Design the carrier ring of a vacuum joint with a built-in filter; 1,000 a year.

- Two flanges close on it, each with a recess 70 mm across and 4.5 deep. It centres them and stops their faces 3.9 mm apart.
- Heights from the face that carries the filter: filter disc 64.5 x 1.7 mm, grid 64.5 x 1.0, then an open ring of 3 mm spring wire with its middle at 4.2. The pack varies by ±0.1. The wire sits 66.3 mm outside, pushes outward and must clamp the pack. A 0.8 mm pick must get behind it.
- An O-ring 72.39 x 5.33 goes round the outside, stretched 1 to 4%. Around it lies a loose ring with an 83.8 mm bore and 1,480 mm³ of extra room in a groove. The rubber may fill 95%.
- Loads: 300 N on the filter, either way. High vacuum, 150 °C.
- Keep 60 mm clear; lap the filter by 1 mm.

The ring is turned from 304 tube, so that collars, pocket, groove and seat share one chucking. Collars of 69.8 mm enter the recesses, 2.05 mm deep on one side and 4.05 on the other, where the wire needs metal above it. The rib between them is 3.9 mm thick.

The pocket is 64.7 mm and the bore 62, so the filter laps its shoulder by 1.15 mm even when pushed aside. The shoulder is 1.3 mm thick.

The wire's groove has a 30° ramp, which turns the outward push into clamping. Its root, at 67.8 mm, leaves the wire 0.75 mm to move out, enough for a pack 0.4 mm thin. Two milled notches on a 64.6 mm circle leave 1.15 mm behind the wire for the pick. On a pack 0.1 mm thin the wire sits 0.17 mm further out, which leaves 0.98 mm; a 64.2 mm circle would leave only 0.78 mm there, and the 0.8 mm pick would not get in. The notches leave a wall of 0.6 mm to the collar's outside.

The rib's rim is 75.6 mm across, with a hollow of 2 mm radius, 1 mm deep. It stretches the O-ring 2.5% and takes its inner bulge. The rubber, 5,450 mm³, then fills 90% of about 6,070.

The part in build123d (millimetres):

```python
"""Inner ring. Heights run from its underside; the face that carries the filter lies at SHOULDER_T, 1.3 up."""

from math import cos, radians, sin, tan
from build123d import *

HEIGHT = 10
COLLAR_D = 69.8
RIB_Z = 2.05  # height of the lower collar
RIB_T = 3.9
RIB_D = 75.6
MID = RIB_Z + RIB_T / 2
NOSE = 1.5  # chamfer that leads the upper collar into its flange
EDGE = 0.3  # chamfers of the lower collar
SEAT_D = 73.6  # root of the O-ring's seat
SEAT_R = 2  # fits the bulge of the squeezed cord, which fills it; the free cord rides on its edges
BORE_D = 62
SHOULDER_T = 1.3
POCKET_D = 64.7
LEAD_IN = 0.5
NOTCH_D = 4
NOTCH_CIRCLE = 64.6  # lets a 0.8 pick behind the wire on a pack 0.1 thin too
NOTCH_COUNT = 2
CLOTH_T = 1.7  # sintered layers, stiff enough for 1 bar either way
GRID_T = 1  # sheet within 0.05
GRID_Z = SHOULDER_T + CLOTH_T
WIRE_D = 3
SNAP_D = 66.3
SNAP_R = (SNAP_D - WIRE_D) / 2
SNAP_Z = GRID_Z + GRID_T + WIRE_D / 2
GROOVE_D = 67.8
RAMP = 30  # degrees from level; its height is held within 0.04
GROOVE_FLOOR = GRID_Z + GRID_T - 0.4  # the notches go as deep
GROOVE_LIP = SNAP_Z + (WIRE_D / 2 - (POCKET_D / 2 - SNAP_R) * sin(radians(RAMP))) / cos(radians(RAMP))
RAMP_DROP = (GROOVE_D - POCKET_D) / 2 * tan(radians(RAMP))

with BuildPart() as ring:
    with BuildSketch(Plane.XZ) as section:
        with Locations((BORE_D / 2, 0)):  # collars
            Rectangle((COLLAR_D - BORE_D) / 2, HEIGHT, align=Align.MIN)
        with Locations((BORE_D / 2, RIB_Z)):  # rib
            Rectangle((RIB_D - BORE_D) / 2, RIB_T, align=Align.MIN)
        with Locations((0, SHOULDER_T)):  # filter pocket
            Rectangle(POCKET_D / 2, HEIGHT, align=Align.MIN, mode=Mode.SUBTRACT)
        chamfer(section.vertices().group_by(Axis.Y)[0], EDGE)
        chamfer(section.vertices().group_by(Axis.Y)[-1].sort_by(Axis.X)[0], LEAD_IN)
        chamfer(section.vertices().group_by(Axis.Y)[-1].sort_by(Axis.X)[-1], NOSE)
        with Locations((SEAT_D / 2 + SEAT_R, MID)):  # O-ring seat
            Circle(SEAT_R, mode=Mode.SUBTRACT)
        Polygon((POCKET_D / 2, GROOVE_FLOOR), (GROOVE_D / 2, GROOVE_FLOOR),  # snap ring groove with its ramp
                (GROOVE_D / 2, GROOVE_LIP - RAMP_DROP), (POCKET_D / 2, GROOVE_LIP), align=None, mode=Mode.SUBTRACT)
    revolve(axis=Axis.Z)
    with BuildSketch(Plane.XY.offset(GROOVE_FLOOR)):  # notches for a pick
        with PolarLocations(NOTCH_CIRCLE / 2, NOTCH_COUNT):
            Circle(NOTCH_D / 2)
    extrude(amount=HEIGHT, mode=Mode.SUBTRACT)

result = ring.part
```
